A metal knee-brace frame needs a cushion on its leg side. The frame's inner face is flat in front, 50 mm ahead of the knee axis and 53 mm wide, then bends at 41 mm radius into two side arms 135 mm apart inside.

Seen flat, its front tongue runs from 5.5 mm below the axis to 140 mm above. The arms are about 22 mm high where they leave the front, and they grow to 33 mm high ends that reach 16.5 mm past the axis.

Flush screw heads cover the inner face and must not be felt. The top two are 6.7 mm wide and sit 135 mm above the axis. A thin textile sleeve is sewn to your other side, and between frame and leg there is room for 4 mm, sleeve included. The sleeve's edge is a soft padded cord, 5 mm thick, which crosses the frame's top from 135 to 140 mm above the axis. Cushion and sleeve peel off the frame together for washing and to reach the screws. The cushion should not show from outside. We need 200 a year.

Foam 3 mm thick leaves 1 mm of the 4 mm for the sleeve and bends round a 41 mm radius by hand, so one flat piece does the whole frame and needs no mould. A steel-rule die cuts it in one stroke.

The outline is the frame's own, drawn in slightly so that no foam shows. The tongue is 52 mm wide against 53, and the arms end about 15.5 mm past the knee axis against 16.5. The top stops at 134.5 mm, 5.5 mm below the metal's edge. I measure the lengths along the pad's own mid-line, where the bend's radius is 39.5 mm. Copied from the metal blank, the arms would come out almost 5 mm too long.

There are no holes. The pad runs straight over the screw heads, which is its purpose, and the top two set its height. Their heads begin at 131.65 mm, so a pad that stopped at 131 mm would leave both bare. At 134.5 mm it covers their lower 2.85 mm and ends 0.5 mm short of the sleeve's padded cord, which covers the rest of both heads.

It holds to the frame by self-adhesive hook tape, which stays on the metal beside the screw heads, so it peels off with the sleeve. Hooks don't hold in bare foam, so the 3 mm sheet is bought with a loop-knit face, and that face goes to the frame. The tape is about 1 mm thick, and the soft foam squeezes by as much over it.

The part in FreeCAD (millimetres):

```python
"""Thigh pad."""

import math

import FreeCAD as App
import Part
from FreeCAD import Vector

MODULE_BACK = -53  # the frame's outer face in front; y and z count from the knee axis, -y is the front and z is up
FRAME_T = 3
FRAME_FLAT = 26.5
FRAME_BEND = 42.5
FRAME_FRONT = MODULE_BACK + FRAME_T / 2
FRAME_PATH = ((0, FRAME_FRONT, 0), (FRAME_FLAT, 0), (FRAME_BEND, 90), (30, 0))


def polar(radius, angle, about=(0, 0)):
    return about[0] + radius * math.cos(math.radians(angle)), about[1] + radius * math.sin(math.radians(angle))


PAD_T = 3  # foam of the frame's shape, between frame and sleeve
PAD_EDGE = [(-1, -5), (24, -5, 4), (32, 2.5, 6), (56, 1.5, 60), (79, -11.5, 20), (113, -15, 14), (113, 16, 14), (85, 16, 30), (55, 23.5, 60), (26, 23.5, 8), (26, 134.5, 10), (-1, 134.5)]  # over the top screws' heads, up to the sleeve's padded cord


def outline(corners):
    """A face through corners (x, y), or (x, y, radius) where one is rounded; (x, y, None) is a point on an arc between its neighbours."""
    edges, marks = [], []
    for k, corner in enumerate(corners):
        p = Vector(*corner[:2])
        if len(corner) < 3 or not corner[2]:
            marks.append((p, len(corner) > 2 and corner[2] is None))
            continue
        a, b = ((Vector(*corners[(k + step) % len(corners)][:2]) - p).normalize() for step in (-1, 1))
        half = a.getAngle(b) / 2
        marks += [(p + a * (corner[2] / math.tan(half)), False), (p + (a + b).normalize() * (corner[2] / math.sin(half) - corner[2]), True), (p + b * (corner[2] / math.tan(half)), False)]
    for k, (p, on_arc) in enumerate(marks):
        q, next_on_arc = marks[(k + 1) % len(marks)]
        if on_arc:
            edges.append(Part.Arc(marks[k - 1][0], p, q).toShape())
        elif not next_on_arc and (q - p).Length > 1e-6:
            edges.append(Part.makeLine(p, q))
    return Part.Face(Part.Wire(edges))


def run_length(step):
    return step[0] * abs(math.radians(step[1])) if step[1] else step[0]


def walk(path, s, offset=0):
    """The place and heading at s along a path, offset to its left."""
    x, y, heading = path[0]
    for k, (size, angle) in enumerate(path[1:], 2):
        length = run_length((size, angle))
        part = s if k == len(path) else min(s, length)
        if angle:
            way = math.copysign(90, angle)
            centre = polar(size, heading + way, (x, y))
            heading += angle * part / length
            x, y = polar(size, heading - way, centre)
        else:
            x, y = polar(part, heading, (x, y))
        s -= part
    return (*polar(offset, heading + 90, (x, y)), heading)


def strip(path, right, left):
    """The edge view of a strip that lies between two offsets of a path."""
    stations, s = [(0,)], 0
    for step in path[1:]:
        if step[1]:
            stations.append((s + run_length(step) / 2, None))
        s += run_length(step)
        stations.append((s,))
    return outline([(*walk(path, s, offset)[:2], *arc) for offset, way in ((right, 1), (left, -1)) for s, *arc in stations[::way]])


def bent_strip(path, right, left, corners):
    """The strip along a path, trimmed square to its faces to an outline that is drawn in the flat (along the path, height)."""
    flat = outline(corners)
    box, faces = flat.BoundBox, []
    for edge in flat.Edges:
        count = max(4, int(edge.Length / 1.5))
        first, last = edge.ParameterRange
        points = [edge.valueAt(first + (last - first) * k / count) for k in range(count + 1)]
        a, b = ([Vector(*walk(path, p.x, offset)[:2], p.y) for p in points] for offset in (right - 1, left + 1))
        if min(p.x for p in points) < 0:  # plane where the strip runs on across its start
            faces.append(Part.Face(Part.makePolygon([a[0], a[-1], b[-1], b[0], a[0]])))
            continue
        rails = []
        for rail_points in (a, b):
            curve = Part.BSplineCurve()
            curve.interpolate(Points=rail_points, Parameters=[float(k) for k in range(count + 1)])
            rails.append(curve.toShape())
        faces.append(Part.makeRuledSurface(*rails))
    shell = Part.makeCompound(faces)
    shell.sewShape()
    blank = strip(path, right, left).translated(Vector(0, 0, box.YMin - 5)).extrude(Vector(0, 0, box.YLength + 10))
    pieces, _ = blank.generalFuse([shell])
    return min(pieces.Solids, key=lambda s: s.BoundBox.ZLength)


def beside(path, offset):
    """The path that runs along another, offset to its left."""
    return (walk(path, 0, offset), *((size - offset * math.copysign(1, angle) * bool(angle), angle) for size, angle in path[1:]))


PAD_PATH = beside(FRAME_PATH, (FRAME_T + PAD_T) / 2)

pad = bent_strip(PAD_PATH, -PAD_T / 2, PAD_T / 2, PAD_EDGE)
pad = pad.fuse(pad.mirror(Vector(0, 0, 0), Vector(1, 0, 0))).removeSplitter()

result = pad
Part.show(result)
```
